This cover closes the lower right edge of a farm drone's frame and carries the side of the nose hood down to it. Datum: aircraft centre, x aft, y right, z up from the underside of the 3 mm bottom plate.

- The plate's edge is at y = 222. M5 threads in a 7 mm flange above it sit at x = -85 and -130, y = 204.
- The hood's side is at y = 233, its lower edge at z = 90.6 and its rear edge at x = -110. Close the side below it.
- The corner ears of the frame plates cross y = 230 at x = -173.
- A leg fitting fills the corner beyond y - x = 420, down to z = -37.
- The rear cover starts at x = -14.5.
- The tank rises to z = -54 under the cover, aft of x = -122.
- It sees sun, spray and hosing, and carries no load but its own.
- 120 a year.

A hollow trough with a thin upright cheek would need an awkward mould, and 120 a year doesn't pay for one, so I print it in PA12.

The trough is 40 wide and 50 deep with 2 mm walls, open at the top where the plate closes it. It runs from x = -15 to -230, leaving a 0.5 mm seam to the rear cover. Its lower outer edge and front outer corner are rounded at 8 mm.

Two 15 mm posts stand under the threads. An 11 mm bore lets each screw head up to a 4 mm seat, so an M5 x 14 passes seat and plate and fills the 7 mm flange.

The front corner is cut away along y - x = 420 for the leg fitting, with the trough's floor left running below it. Under the plate's ear, beyond y - x = 362, the walls also stop 4.5 mm short of the plate. Water gets in at both places, so the floor has a 6 mm drain hole at x = -160, y = 212. Without it, about 75 ml of water or spray stays in the trough, 11 mm deep.

The cheek is 2.5 mm thick and rises to z = 89.5, 1.1 mm under the hood. It spans x = -110 to -172, and its slanted front end stays clear of the plate ears. A return at the rear edge stiffens it and reaches to 0.5 mm from the plate.

The part in CadQuery (millimetres):

```python
"""Right front fairing. Here z counts from the ground: the bottom plate's underside, the brief's z = 0, is at UNDER_Z = 697."""

import math
import cadquery as cq

CLEAR = {3: 3.4, 4: 4.5, 5: 5.5, 6: 6.6, 8: 9}
ARM_Z = 740
FRAME_H, PLATE_T, PLATE_HALF = 80, 3, 222
FLOOR_Z = ARM_Z - FRAME_H / 2
UNDER_Z = FLOOR_Z - PLATE_T
BEAM_LINE, BEAM_SCREWS = 204, (-130, -85, 0, 85, 130)
ROOT_R = 256
HOOD_BACK = -110
BELT_Z = 787
FAIRING_IN, FAIRING_OUT, FAIRING_Z, FAIRING_END, FAIRING_SEAM, FAIRING_WALL = 192, 232, 647, 230, -15, 2


def block(xs, ys, zs):
    """A box between limits."""
    size = [abs(b - a) for a, b in (xs, ys, zs)]
    return cq.Workplane("XY").box(*size).translate(tuple(sum(v) / 2 for v in (xs, ys, zs)))


def span(width, middle=0):
    return middle - width / 2, middle + width / 2


def fairing(xs, screws):
    """A length of the duct under the right side beam, open at the top and hung on the beam's screws."""
    ys, end = (FAIRING_IN, FAIRING_OUT), max(xs, key=abs)
    way = math.copysign(1, end)
    end_edge = ">X" if way > 0 else "<X"
    trough = block(
        (xs[0] + FAIRING_WALL, xs[1] - FAIRING_WALL),
        (FAIRING_IN + FAIRING_WALL, FAIRING_OUT - FAIRING_WALL),
        (FAIRING_Z + FAIRING_WALL, UNDER_Z + 10),
    ).edges().fillet(6)
    body = (
        block(xs, ys, (FAIRING_Z, UNDER_Z))
        .faces(">Y").edges(f"<Z or {end_edge}").fillet(8)
        .cut(trough)
        .union(block(xs, (PLATE_HALF + 0.5, FAIRING_OUT), (UNDER_Z - 4, UNDER_Z)))
    )

    posts = cq.Workplane("XY", origin=(0, BEAM_LINE, FAIRING_Z)).pushPoints([(x, 0) for x in screws])
    seats = cq.Workplane("XY", origin=(0, BEAM_LINE, UNDER_Z)).pushPoints([(x, 0) for x in screws])
    body = (
        body.union(posts.circle(15 / 2).extrude(UNDER_Z - FAIRING_Z))
        .cut(posts.circle(11 / 2).extrude(UNDER_Z - FAIRING_Z - 4))
        .cut(seats.circle(CLEAR[5] / 2).extrude(-4))
    )

    turn = 90 - way * 45
    socket = cq.Workplane("XY").box(108, 120, 74).translate((ROOT_R + 95, 0, UNDER_Z))  # room for the leg socket
    arm = cq.Workplane("XY").box(100, FRAME_H + 2, 9).translate((ROOT_R + 50, 0, UNDER_Z))
    return (
        body.cut(socket.rotate((0, 0, 0), (0, 0, 1), turn))
        .cut(arm.rotate((0, 0, 0), (0, 0, 1), turn))
        .cut(block(span(2, way * 140), (FAIRING_OUT - 0.8, FAIRING_OUT), (FAIRING_Z + 8, UNDER_Z)))
    )


def make_right_front_fairing():
    """Its cheek carries the hood's side down to the duct."""
    front = -172
    drain = cq.Workplane("XY", origin=(-160, 212, FAIRING_Z)).circle(6 / 2).extrude(FAIRING_WALL)  # drains the trough
    cheek = (
        cq.Workplane("XY", origin=(0, 0, UNDER_Z))
        .polyline([
            (HOOD_BACK, FAIRING_OUT), (front, FAIRING_OUT), (front + 2, FAIRING_OUT - 2.5), (HOOD_BACK - 3, FAIRING_OUT - 2.5),
            (HOOD_BACK - 3, PLATE_HALF + 0.5), (HOOD_BACK, PLATE_HALF + 0.5),
        ])
        .close()
        .extrude(BELT_Z - UNDER_Z - 0.5)
    )
    return fairing((-FAIRING_END, FAIRING_SEAM), BEAM_SCREWS[:2]).cut(drain).union(cheek)


result = make_right_front_fairing()
```
